Cooled quench gas enters a vacuum furnace's chamber through this part, from the left. Distances are from the chamber's axis.

- It passes the chamber's shell (914.4 mm bore, 927.1 outside) and water jacket (962.5 inside, 972 outside), level, with its own axis 15 mm above the chamber's.
- At its outer end sits a duct flange, face at 590 mm. The flange's socket takes a 165.1 mm pipe and ends at 570.6 mm; its bore is 152.4 mm.
- A loose gas tube, 133.35 mm outside, lies in it. The tube is pushed in from outside with a 151.8 mm ring on it, and its inner end later rises 5.3 mm as the hot zone grows.
- The hot zone, 825 mm across, slides past the inner end.
- Inside: vacuum, or gas at up to 1.3 bar gauge. Outside, in the jacket: water at 3 bar.
- 12 are needed each year.

The gas arrives cooled and water surrounds the part, so mild steel will do. I saw it from 165.1 mm pipe with a 6.35 mm wall.

That wall gives a bore of 152.4 mm, the same as the flange's. The 151.8 mm ring then has 0.6 mm to spare and meets no step, but only if the bore is true. A pipe's wall may be 12.5%, or 0.8 mm, too thick, which takes 1.6 mm off the bore, and welding draws it in further. So tight pipe is bored out to 152.4 mm before it is coped, and after welding a 151.8 mm disc is tried through it and the bore ground where it sticks. The gas tube has (152.4 − 133.35) / 2 = 9.5 mm round it, more than its whole rise.

Strength is no issue: vacuum inside and water outside make 0.4 MPa, and 0.4 × 82.6 / 6.35 = 5 MPa in the wall.

The inner end is coped to the shell's 914.4 mm bore. It lies flush there, clear of the hot zone, and the seam can be laid on the vacuum side. As the pipe sits 15 mm above the chamber's axis, the cope isn't symmetrical: the pipe is 113 mm long at its shortest and 124 mm at its top.

CAD program (CadQuery, mm):

```python
"""Cold gas port. Z is the chamber's axis; X points up, and Y to the left, out of the chamber."""

import cadquery as cq

T25 = 25.4
AXIS = 1655  # the chamber's axis above the floor
BORE = 914.4
DUCT_D = 165.1
DUCT_WALL = 6.35
SOCKET = T25 - 6  # from a flange's face to the pipe's end
RETURN_Z = 1670
RETURN_JOINT_X = -590

d = DUCT_D
wall = DUCT_WALL
offset = RETURN_Z - AXIS
end = -RETURN_JOINT_X - SOCKET
vessel = BORE

pipe = (
    cq.Workplane("XZ", origin=(offset, 0, 0))
    .circle(d / 2)
    .circle(d / 2 - wall)
    .extrude(-end)
)
bore = cq.Workplane("XY").circle(vessel / 2).extrude(d, both=True)

result = pipe.cut(bore)
```
